This 93 mm length of a drone's left wing carries a rotor boom, 50 a year, outdoors; the datum is the axis of the 20 mm main joiner at the inboard face, x forward, y outboard, z up. The skin meets its neighbours with edges at x 113 and -181 inboard, 89 and -185 outboard; a 10 mm joiner lies at x -80, z -1.5, both joiners end at y 85, a 12 mm spar passes from x -43 to -54, a 3 mm hinge rod from x -117 to -126 at z -3, and 4 mm dowels enter at x 99 and -99 inboard, 75 and -81 outboard. Below, a flat 140 x 43 mm saddle flange at z -16.5, from x -44, centred on y 32, takes M3 screws at x -29 and 77, y 15 and 49, each pulling 54 N, and leads pass down through it at x 20 to 60, 14 mm wide. These leads come from inboard at x 27 to 53, near z 0, and the elevon servo's lead runs through the whole length at x -64 to -67, z -1.5.

The boom's pull has to reach the carbon tubes without bending the thin skin. Two 1 mm ribs therefore stand at y 15 and 49, directly over the screw rows, and tie the screws' 9 mm bosses to the joiner sleeves and spar collars.

The wing's underside is curved and the saddle is flat, so a keel 44 mm wide fills the space between them. It flares upward, by about 1 to 4 mm a side where it meets the skin, and tapers aft to a narrow tail. A 40 x 14 mm window with round corners lets the leads down through it.

PA12 powder printing makes the 0.9 mm skin, ribs, sleeves and keel in one piece without a mould, and the ribs' windows let the powder out. The joiner bores are 0.3 mm over size and end 2.5 mm beyond the tubes, as nylon shrinks along carbon in the cold. Upright webs and a crest on each sleeve divide the upper skin into narrow strips against buckling.

The model, in build123d:

```python
"""Left boom wing panel, in the aircraft's own axes: x forward, y to the left, z up. The brief's datum lies at x 30, y 343, z 143.5."""

import math
from functools import cache
from build123d import *

BOOM_Y = 375
CHORD_Z = 140  # the wing's chord plane
EDGE = 1.0  # thickness of the trailing edges
WING_WALL = 0.9
SOLID_TAIL = 15  # the skins run together over this length
WING_TOP, WING_BOTTOM = (2.6, 2.85, 2.6, 2.2, 1.7, 1.3), (3.1, 2.3, 2.3, 2.4)
WING_UP, WING_DOWN = 0.066, 0.039  # of the chord
ROOT_Y, BAND_Y, MIDDLE_Y, OUTER_Y, TIP_Y = 150, 343, 436, 760, 1080  # where each panel begins
PLANFORM = [(ROOT_Y, 194, -143), (MIDDLE_Y, 119, -155), (OUTER_Y, 37, -168), (TIP_Y, -41, -199)]  # y, leading edge, trailing edge
TIP_SPAN, TIP_RISE, TIP_CHORD = 207, 59, 12
TIP_RAKE = (18, 52)  # how far the leading and the trailing edge curve back
SIDES = (1, -1)  # upper, lower skin
FAR = 600
M3_FREE = 3.4
INSERT_D, INSERT_L, BOSS_D, BOSS_L = 4, 4, 9, 7.5
PLAY = 0.3  # of tubes and pegs in printed sockets
PEG_D, PEG_L, PEG_SLIDE = 4, 4, 1.2
JOINERS = [(30, 143.5, 20, 17), (-50, 142, 10, 8)]  # x, z, outside, inside
JOINER_Y, SLEEVE = 428, 1.1
JOINER_ROOM = 2.5  # beyond each end, as the nylon shrinks along the carbon in the cold
SPAR_D = 12
SPAR_ROOT = Vector(0, 230, 143.5)
SPAR_END = Vector(-98, 1072, 142.2)
SPAR_WAY = (SPAR_END - SPAR_ROOT).normalized()
RIB, END_RIB, ROOT_RIB, COLLAR = 1.0, 1.5, 3, 5
RIB_FLANGE, ROOT_FLANGE = 2.75, 5  # above and below the windows
ROOT_WINDOW, LEAD_WINDOWS = (-41.5, 8, ROOT_FLANGE), ((52, 124, RIB_FLANGE), (52, 103, ROOT_FLANGE))  # short, as the inner ribs hand the boom's torque to the joiners and to the lock at the wing's root
KEEL_RIB = 17  # from the boom; the saddle is screwed into these two ribs
RIBS = [232, BOOM_Y - KEEL_RIB, BOOM_Y + KEEL_RIB, 575, 668, 866, 972, 1160]
WEBS = [(0.22, RIBS[2], RIBS[5]), (0.45, RIBS[2], MIDDLE_Y), (0.35, MIDDLE_Y, RIBS[3]), (0.47, MIDDLE_Y, RIBS[3]), (0.66, MIDDLE_Y, 484),  # share of the chord, from y, to y
        (0.43, RIBS[3], OUTER_Y), (0.6, RIBS[3], OUTER_Y), (0.4, OUTER_Y, RIBS[5])]
WEB_HOLE, WEB_PITCH = 0.6, 22
DOWEL_PLACES, BAND_DOWEL, DOWEL_BOSS = (0.05, 0.62), 0.72, 7  # of the chord; at the boom panel's root the rear dowel stands behind the joiner
PANEL_JOINTS = (BAND_Y, MIDDLE_Y, OUTER_Y, TIP_Y)
WINDOW_X, WINDOW_W, WINDOW_R = (50, 90), 14, 4  # the leads enter the boom here
SADDLE_X = (-14, 126)
SADDLE_Z = (102, 127)
FLANGE_W = 43
SADDLE_SCREWS = [(x, y) for x in (1, 107) for y in (-KEEL_RIB, KEEL_RIB)]
KEEL_TAIL, KEEL_FLARE, KEEL_TOP = -78, 5, 138
HINGE_ROOT, HINGE_END = Vector(-96, MIDDLE_Y, 140.5), Vector(-156, TIP_Y, 140.5)
HINGE_WAY = (HINGE_END - HINGE_ROOT).normalized()
HINGE_D, HINGE_ROD = 3, (-284.5, 646.5)  # the rod lies between a cap and the tip, and is drawn out at the root to change an elevon
CAP_S = (-286.5, -281.5)


def between(rows, at):
    """The rest of a row, read off a table at its first column."""
    a, b = next(((a, b) for a, b in zip(rows, rows[1:]) if at <= b[0]), rows[-2:])
    return [p + (q - p) * (at - a[0]) / (b[0] - a[0]) for p, q in zip(a[1:], b[1:])]


def ordinate(u, weights):
    n = len(weights) - 1
    return math.sqrt(u) * (1 - u) * sum(w * math.comb(n, k) * u**k * (1 - u) ** (n - k) for k, w in enumerate(weights))


def wing_point(y, u, side):
    """The wing's skin at span y and chord fraction u; side 1 is the upper one."""
    nose, tail = between(PLANFORM, y)
    high = WING_UP * ordinate(u, WING_TOP) if side > 0 else WING_DOWN * ordinate(u, WING_BOTTOM)
    return Vector(nose - (nose - tail) * u, y, CHORD_Z + side * ((nose - tail) * high + EDGE / 2 * u))


def tip_point(y, u, side):
    """The tip curves up and rakes back to a point."""
    s = (y - TIP_Y) / TIP_SPAN
    nose, tail = (x - rake * s**3 for x, rake in zip(between(PLANFORM, y), TIP_RAKE))
    chord = TIP_CHORD + (nose - tail - TIP_CHORD) * max(1 - s**8, 0) ** 0.8
    high = WING_UP * ordinate(u, WING_TOP) if side > 0 else WING_DOWN * ordinate(u, WING_BOTTOM)
    lean = math.hypot(1, 3.5 * TIP_RISE / TIP_SPAN * s**2.5)
    return Vector(tail + chord * (1 - u), y, CHORD_Z + TIP_RISE * s**3.5 + side * lean * ((chord + 2 * TIP_CHORD * s**4) * high + EDGE / 2 * u))


def section(point, at, wall=0.0, count=15):
    """The outline of a skin at one station; with a wall, that of the room inside it."""
    chord = abs(point(at, 0, 1).X - point(at, 1, 1).X)
    first, last = (math.sqrt(2.8 * wall / chord), math.sqrt(1 - SOLID_TAIL / chord)) if wall else (0, 1)
    across = (point(at, 0.3, 1) - point(at, 0.3, -1)).normalized()
    flat = across.cross(Vector(1, 0, 0)).normalized()
    sides = []
    for side in (1, -1):
        row = []
        for k in range(count):
            u = (first + (last - first) * k / (count - 1)) ** 2
            p = point(at, u, side)
            if wall:
                along, span = point(at, u + 1e-4, side) - p, point(at + 1e-3, u, side) - p
                normal = along.cross(span).normalized()
                inward = normal - flat * normal.dot(flat)
                p -= inward * math.copysign(wall / inward.length**2, inward.dot(across) * side)
            row.append(p)
        sides.append(row)
    curves = [Edge.make_spline(row, parameters=list(range(count))) for row in sides]
    ends = [Edge.make_line(sides[0][k], sides[1][k]) for k in ((0, -1) if wall else (-1,))]
    return Wire(curves + ends)


@cache
def wing_skin(y0, y1, wall=0.0):
    return Solid.make_loft([section(wing_point, y, wall) for y in (y0, y1)], ruled=True)


def skin_z(point, x, y, side):
    nose, tail = point(y, 0, 1).X, point(y, 1, 1).X
    return point(y, (nose - x) / (nose - tail), side).Z


def block(xs, ys, zs):
    return Solid.make_box(*(abs(b - a) for a, b in (xs, ys, zs)), Plane((min(xs), min(ys), min(zs))))


def bar(d, start, end):
    way = Vector(end) - Vector(start)
    return Solid.make_cylinder(d / 2, way.length, Plane(start, z_dir=way))


def post(d, x, y, z0, z1):
    return bar(d, (x, y, z0), (x, y, z1))


def mouth(d, at, inward, size=0.6):
    """The lead-in chamfer of a bore."""
    return Solid.make_cone(d / 2 + 2 * size, d / 2 - size, 3 * size, Plane(Vector(at) - Vector(inward).normalized() * size, z_dir=inward))


def about(middle, size):
    return middle - size / 2, middle + size / 2


def rounded_block(xs, ys, zs, radius, grow=0.0):
    with BuildPart() as part:
        with BuildSketch(Plane.XY.offset(zs[0])), Locations((sum(xs) / 2, sum(ys) / 2)):
            RectangleRounded(xs[1] - xs[0] + 2 * grow, ys[1] - ys[0] + 2 * grow, max(radius + grow, 0.5))
        extrude(amount=zs[1] - zs[0])
    return part.part


def insert_hole(x, y, z, way=-1):
    """For an M3 heat-set insert whose face lies at z."""
    return [post(INSERT_D, x, y, z - way, z + way * INSERT_L), post(M3_FREE, x, y, z, z + way * (INSERT_L + 2))]


def hinge_frame(side=1):
    """Origin on the elevon's hinge, x forward, y along it."""
    return Location(Plane((HINGE_ROOT.X, side * HINGE_ROOT.Y, HINGE_ROOT.Z), x_dir=(HINGE_WAY.Y, -side * HINGE_WAY.X, 0), z_dir=(0, 0, 1)))


def hinge_bore(d, end):
    """From outside the wing's root to so far along the hinge."""
    return hinge_frame() * bar(d, (0, CAP_S[0] - 3, 0), (0, end, 0))


def spar_at(y):
    return SPAR_ROOT + SPAR_WAY * ((y - SPAR_ROOT.Y) / SPAR_WAY.Y)


def dowels_at(y):
    """Where the front and the rear dowel cross a joint between two panels."""
    return [(wing_point(y, u, 1) + wing_point(y, u, -1)) / 2 for u in ((DOWEL_PLACES[0], BAND_DOWEL) if y == BAND_Y else DOWEL_PLACES)]


def rib_windows(y):
    """Lightening holes between the tubes of a rib; the leads pass through them."""
    point = wing_point if y <= TIP_Y else tip_point
    nose, tail = point(y, 0, 1).X, point(y, 1, 1).X
    solid = [about(x, d + 7) for x, _, d, _ in JOINERS if y <= MIDDLE_Y]
    if SPAR_ROOT.Y < y <= TIP_Y:
        behind, ahead = about(spar_at(y).X, SPAR_D + 5)
        solid = [(behind, solid[0][1] if solid else ahead), *solid[1:]]  # the web hands the spar's load to the main joiner
    solid += [about(nose - (nose - tail) * DOWEL_PLACES[1], DOWEL_BOSS + 2)] * (y > MIDDLE_Y)
    edges = [nose - (nose - tail) * 0.7, *(x for pair in sorted(solid) for x in pair), nose - (nose - tail) * 0.09]
    spans, windows = [(*span, RIB_FLANGE) for span in zip(edges[::2], edges[1::2])], []
    if y <= BAND_Y:
        spans = [ROOT_WINDOW] if y == ROOT_Y else [*spans[:-1], LEAD_WINDOWS[y == BAND_Y]]
    for x0, x1, flange in spans:
        if x1 - x0 > 8:
            ends = [(skin_z(point, x, y, 1), skin_z(point, x, y, -1)) for x in (x0, x1)]
            high = min(x1 - x0 - 1, *(top - bottom - 2 * flange for top, bottom in ends))
            z0, z1 = (sum(end) / 2 for end in ends)
            with BuildPart() as window:
                with BuildSketch(Plane.XZ.offset(-y)), Locations(((x0 + x1) / 2, (z0 + z1) / 2)):
                    SlotOverall(x1 - x0, high, rotation=math.degrees(math.atan2(z1 - z0, x1 - x0)))
                extrude(amount=ROOT_RIB + 1, both=True)
            windows.append(window.part)
    return windows


def slab(y0, y1):
    return block((-FAR, FAR), (y0, y1), (0, FAR))


def skin_web(u, y0, y1):
    """An upright web from skin to skin at a share of the chord, with lightening holes between the ribs."""
    start, end = (Vector(wing_point(y, u, 1).X, y) for y in (y0, y1))
    way, stations = end - start, [y0, *(y for y in RIBS if y0 < y < y1), y1]
    with BuildPart() as web:
        with BuildSketch(Plane(start, x_dir=way, z_dir=way.cross(Vector(0, 0, 1)))):
            Rectangle(way.length, FAR, align=Align.MIN)
            for near, far in zip(stations, stations[1:]):
                count = int((far - near - 2 * COLLAR) / WEB_PITCH)
                for y in ((near + far) / 2 + WEB_PITCH * (k - (count - 1) / 2) for k in range(count)):
                    top, bottom = (wing_point(y, u, side).Z for side in SIDES)
                    with Locations((way.length * (y - y0) / (y1 - y0), (top + bottom) / 2)):
                        Circle(round(WEB_HOLE * (top - bottom)) / 2, mode=Mode.SUBTRACT)
        extrude(amount=WING_WALL / 2, both=True)
    return web.part


def panel_webs(y0, y1):
    """The webs, and a crest on each joiner's sleeve, part the upper skin into narrow strips."""
    crests = [block(about(x, WING_WALL), (y0, y1), (z, FAR)) for x, z, _, _ in JOINERS if y0 < JOINER_Y]
    return crests + [skin_web(u, max(first, y0), min(last, y1)) for u, first, last in WEBS if first < y1 and last > y0]


def wing_panel(y0, y1, solid=(), outside=(), cuts=(), whole=()):
    """Skin, ribs, webs, spar collars and joiner sleeves between two stations; solid is what else stays inside it, whole what the ribs' windows spare."""
    ribs = [y for y in RIBS if y0 < y < y1]
    plates = [slab(y0 - 1, y0 + (ROOT_RIB if y0 == ROOT_Y else END_RIB)), slab(y1 - END_RIB, y1 + 1), *(slab(*about(y, RIB)) for y in ribs)]
    collars = [block(about(spar_at(y).X, SPAR_D + 3.6), about(y, COLLAR * (1 if y in ribs else 2)), (0, FAR)) for y in (y0, *ribs, y1) if y > SPAR_ROOT.Y]
    collars += [block(about(spar_at(y).X, SPAR_D + 3.6), about(y, 3 * COLLAR), (0, FAR)) for y in (SPAR_ROOT.Y, SPAR_END.Y) if y0 < y < y1]
    sleeves = [bar(d + PLAY + 2 * SLEEVE, (x, y0 - 1, z), (x, y1 + 1, z)) for x, z, d, _ in JOINERS if y0 < JOINER_Y]
    with BuildPart() as room:
        add(wing_skin(y0, y1, WING_WALL))
        for feature in (plates, collars, sleeves, solid, dowel_bosses(y0) + dowel_bosses(y1), panel_webs(y0, y1)):
            if feature:
                add(feature, mode=Mode.SUBTRACT)
    with BuildPart() as panel:
        add(wing_skin(y0, y1))
        if outside:
            add(outside)
        add(room.part, mode=Mode.SUBTRACT)
        add([w - whole for y in (y0, *ribs, y1) for w in rib_windows(y)], mode=Mode.SUBTRACT)
        add([bar(SPAR_D + PLAY, SPAR_ROOT, SPAR_END + SPAR_WAY), hinge_bore(HINGE_D + PLAY, HINGE_ROD[1] + 9)], mode=Mode.SUBTRACT)
        if y0 > SPAR_ROOT.Y:
            add(mouth(SPAR_D + PLAY, spar_at(y0), (0, 1, 0), 0.4), mode=Mode.SUBTRACT)
        for x, z, d, _ in JOINERS if sleeves else ():
            add([bar(d + PLAY, (x, y0 - 1, z), (x, JOINER_Y + JOINER_ROOM, z)), mouth(d + PLAY, (x, y0, z), (0, 1, 0))], mode=Mode.SUBTRACT)
        if y0 in PANEL_JOINTS:
            add(dowel_holes(y0), mode=Mode.SUBTRACT)
        add([peg_hole(at, SPAR_WAY) for at in dowels_at(y1)], mode=Mode.SUBTRACT)
        for cut in cuts:
            add(cut, mode=Mode.SUBTRACT)
    return panel.part


def peg_hole(at, way, slide=None):
    """Round, or a slot along slide, so that the pegs of one joint don't fight each other."""
    with BuildPart() as hole:
        with BuildSketch(Plane(at, x_dir=slide and slide - way * slide.dot(way), z_dir=way)):
            if slide:
                SlotCenterToCenter(PEG_SLIDE, PEG_D + PLAY)
            else:
                Circle((PEG_D + PLAY) / 2)
        extrude(amount=PEG_L + 0.5, both=True)
    return hole.part


def dowel_holes(y):
    front, rear = dowels_at(y)
    return [peg_hole(rear, SPAR_WAY), peg_hole(front, SPAR_WAY, front - rear)]


def dowel_bosses(y):
    return [block(about(at.X, DOWEL_BOSS), about(y, 2 * PEG_L + 3), (0, FAR)) for at in dowels_at(y) if y in PANEL_JOINTS]


@cache
def make_boom_panel():
    """The red panel, with the keel that the saddle is screwed to."""
    with BuildPart() as keel:
        for z, grow, front in ((SADDLE_Z[1], 0, SADDLE_X[1]), (KEEL_TOP, KEEL_FLARE, SADDLE_X[1] - 3)):
            half = FLANGE_W / 2 + 0.5 + grow
            with BuildSketch(Plane.XY.offset(z)) as plan, Locations((0, BOOM_Y)):
                Polygon((front, -half), (front, half), (SADDLE_X[0], half), (KEEL_TAIL - 4 * grow, half / 3), (KEEL_TAIL - 4 * grow, -half / 3), (SADDLE_X[0], -half), align=None)
                fillet(plan.vertices(), 5 + grow)
        loft(ruled=True)
    screws = [(x, BOOM_Y + y) for x, y in SADDLE_SCREWS]
    window = rounded_block(WINDOW_X, about(BOOM_Y, WINDOW_W), (SADDLE_Z[0], CHORD_Z), WINDOW_R)
    holes = [hole for x, y in screws for hole in insert_hole(x, y, SADDLE_Z[1], 1)]
    return wing_panel(BAND_Y, MIDDLE_Y, [post(BOSS_D, x, y, 0, SADDLE_Z[1] + BOSS_L + 1) for x, y in screws], [keel.part], [window, holes])


result = make_boom_panel()
```
